A robot's battery plugs itself in as it slides home, so its plug must be able to shift sideways a little and then return to the middle. The plug's body is 40 × 16 mm with 3 mm corners, and passes through a 46 × 22 mm opening in the pack's 2.5 mm nylon rear wall. This part holds the plug there from inside the pack; a flange outside takes the push and pull of plugging. Measured from the plug's centre, four screw bosses 10 mm across stand 43 mm to the sides and 10 mm up and down. Twenty are needed a year.

The plug may move 3 mm each way before it meets the opening's edge. A flat rubber ring across that gap pulls it back, with no springs or guides. EPDM ages slowly in warm air.

The hole is 39.2 × 15.2 mm, 0.4 mm smaller all round than the plug, so the rubber grips it. Outside, the ring is 60 × 36 mm. That laps the wall by 7 mm round the opening, of which only the outer 3 mm is glued down, and stays 8 mm clear of the bosses at the sides.

It is 1 mm thick throughout, so it can be cut from sheet with a simple steel-rule knife; a moulded part would need a tool for 20 pieces. A 4 mm ring would be too stiff. To move the plug 3 mm up or down, a strip 40 mm long is squeezed; even if all 10 mm of its width could give, rubber with a modulus of 3 N/mm² would take 3 × 40 × 4 × 3/10 = 144 N, and the glue would add to that. At 1 mm, with only the outer 3 mm of the lap glued, the free 7 mm folds inward at about 4π² × 3 × (40 × 1³/12)/7² = 8 N. Drag at the plug's two 16 mm ends, with a shear modulus of 1 N/mm², adds 2 × 16 × 1 × 3/7 = 14 N, so 3 mm takes about 22 N. To the sides, a 16 mm end folds at only 3 N, but drag along both 40 mm edges adds up to 34 N, so 3 mm can take 37 N. If the rubber slips along those edges instead, 3 N may not bring the plug right back: push the first one 3 mm to each side and see that it returns to the middle. The corners are round, so that a tear has no sharp place to start.

The model, in CadQuery:

```python
"""Plug mount, drawn where it sits in the robot: y points to the back and z up.
The plug's centre is at x = 0, z = 58; the rear wall's inner face is at y = 73.5."""

import cadquery as cq

PACK_BACK = 76
PACK_WALL = 2.5
PACK_PLUG = (40, 16)
PLUG_MOUNT_T = 1
POWER_Z = 58

PACK_INSIDE = PACK_BACK - PACK_WALL


def plug_outline(more=0.0):
    return (
        cq.Sketch()
        .rect(PACK_PLUG[0] + 2 * more, PACK_PLUG[1] + 2 * more)
        .vertices()
        .fillet(3 + more)
    )


def make_plug_mount():
    """It is glued to the wall only along its outer 3 mm, so that the rest can fold."""
    wall = cq.Workplane("XZ", origin=(0, PACK_INSIDE, POWER_Z))
    opening = wall.placeSketch(plug_outline(-0.4)).extrude(PLUG_MOUNT_T, combine=False)
    return wall.placeSketch(plug_outline(10)).extrude(PLUG_MOUNT_T).cut(opening)


result = make_plug_mount()
```
